- Pushes sample carriers in and out by a rack on their underside. Datum: the rack's centre plane and the motor shaft's axis.
- Rack: acetal, module 2, 20°, its pitch line 17 mm above the axis when engaged.
- A gear of 17 teeth and the same module, 6 mm wide, is driven from this wheel. Its axis is 34 mm away.
- Shaft: 4 mm, with a flat 0.5 mm deep, ending 9 mm past the centre plane. The motor's wall is 7 mm away on the other side.
- Small magnets in the rack begin 3.3 mm from the centre plane, on the shaft's free side.
- 0.4 N m, about 57 rpm, both ways. Spilled reagents may drip on it.
- 60 a year; must be removable.

A 17 mm pitch radius at module 2 gives 17 teeth. The magnets limit the width: 6 mm of tooth ends 3 mm from the centre plane and passes them by 0.3 mm. Aluminium is not drawn to them and does not rust when wetted.

The push is 0.4 / 0.017 = 23.5 N. That stresses a tooth root to about 23.5 / (6 x 2 x 0.3) = 6.5 MPa, so strength does not decide the material.

The wheel takes its torque through an M3 set screw on the shaft's flat. I put the hub on the free side, where it is 5 mm long and ends 1 mm inside the shaft's end. At 12 mm across it covers a 4 mm screw. The bore is 4.02 mm for a close slip fit. The blank is turned with its hub and then hobbed.

CAD program (build123d, mm):

```python
"""Feed wheel."""

import math
from dataclasses import dataclass
from build123d import *

Z = Vector(0, 0, 1)
CUT = Mode.SUBTRACT
SLIP = 0.02


@dataclass(frozen=True)
class Motor:
    """A bought motor: its face lies on z = 0, and its shaft points to +z."""
    sold_as: str
    grams: float
    d: float
    length: float
    pilot: tuple
    shaft: tuple
    screw: float = 0  # tapped holes in the face, or in the back if it stands on that
    holes: tuple = ()
    square: bool = False
    stands: bool = False
    flange: float = 0  # the length of a flange with plain holes
    flat: float = 0  # the depth of the shaft's flat or keyway, on +x

    def tapped_span(self):
        deep = 2 * self.screw
        return (-self.length, deep - self.length) if self.stands else (0, -deep)


@dataclass(frozen=True)
class SetScrew:
    """It stands on +x in a hub whose axis is z, and bears on the flat of the motor's shaft, or on a key of that height."""
    motor: Motor
    d: float
    length: float
    z: float
    key: float = 0

    def top(self):
        return Vector(self.motor.shaft[0] / 2 - self.motor.flat + self.key + self.length, 0, self.z)

    def sold_as(self):
        return f"ISO4026 M{self.d:g}x{self.length:g}"


def middle(span):
    return (span[0] + span[1]) / 2


def about(centre, size):
    return centre - size / 2, centre + size / 2


def pointing(at, way):
    return Plane(Vector(at), z_dir=way).location


FEED_MODULE = 2
FEED_TEETH = 17
FEED_WIDTH = 6
FEED_MOTOR = Motor("geared stepper motor 22 mm, planetary 19:1, 0.5 N m", 110, 22, 50, (10, 1.5), (4, 20), 2, ((-8.5, 0), (8.5, 0)), flat=0.5)
FEED_HUB = (12, 5)
FEED_SET_SCREW = SetScrew(FEED_MOTOR, 3, 4, 5.5)


def spot(axis, a, b, level):
    return Vector({"x": (level, a, b), "y": (a, level, b), "z": (a, b, level)}[axis])


def rounds(axis, centres, d, span, mode=Mode.ADD):
    with Locations(*[pointing(spot(axis, a, b, middle(span)), spot(axis, 0, 0, 1)) for a, b in centres]):
        Cylinder(d / 2, abs(span[1] - span[0]), mode=mode)


def holes(axis, centres, d, span):
    rounds(axis, centres, d, span, CUT)


def teeth(module, count, span, backlash):
    """An involute spur gear about z, 20 degrees, with a tooth on +x."""
    pitch, pressure = module * count / 2, math.radians(20)
    base, tip, root = pitch * math.cos(pressure), pitch + module, pitch - 1.25 * module
    involute = lambda angle: math.tan(angle) - angle
    half = lambda r: (math.pi * module / 2 - backlash) / (2 * pitch) + involute(pressure) - involute(math.acos(min(1, base / r)))
    at = lambda r, angle: Vector(r * math.cos(angle), r * math.sin(angle), span[0])
    radii, edges = (max(base, root), pitch + module / 4, tip), []
    for k in range(count):
        a, step = 2 * math.pi * k / count, 2 * math.pi / count
        for side in (-1, 1):
            edges.append(Edge.make_three_point_arc(*[at(r, a + side * half(r)) for r in radii]))
            if root < base:
                edges.append(Edge.make_line(at(root, a + side * half(root)), at(base, a + side * half(base))))
        edges.append(Edge.make_line(at(tip, a - half(tip)), at(tip, a + half(tip))))
        edges.append(Edge.make_line(at(root, a + half(root)), at(root, a + step - half(root))))
    extrude(Face(Wire(edges)), amount=span[1] - span[0], dir=Z)


module = FEED_MODULE
count = FEED_TEETH
width = FEED_WIDTH
bore = FEED_MOTOR.shaft[0] + SLIP
hub = FEED_HUB
screw = FEED_SET_SCREW

with BuildPart() as piece:
    teeth(module, count, about(0, width), 0.08 * module)
    if hub[1]:
        rounds("z", [(0, 0)], hub[0], (width / 2, width / 2 + hub[1]))
    holes("z", [(0, 0)], bore, (-width / 2, width / 2 + hub[1]))
    if screw:
        holes("x", [(0, screw.z)], screw.d, (0, hub[0]))

result = piece.part
```
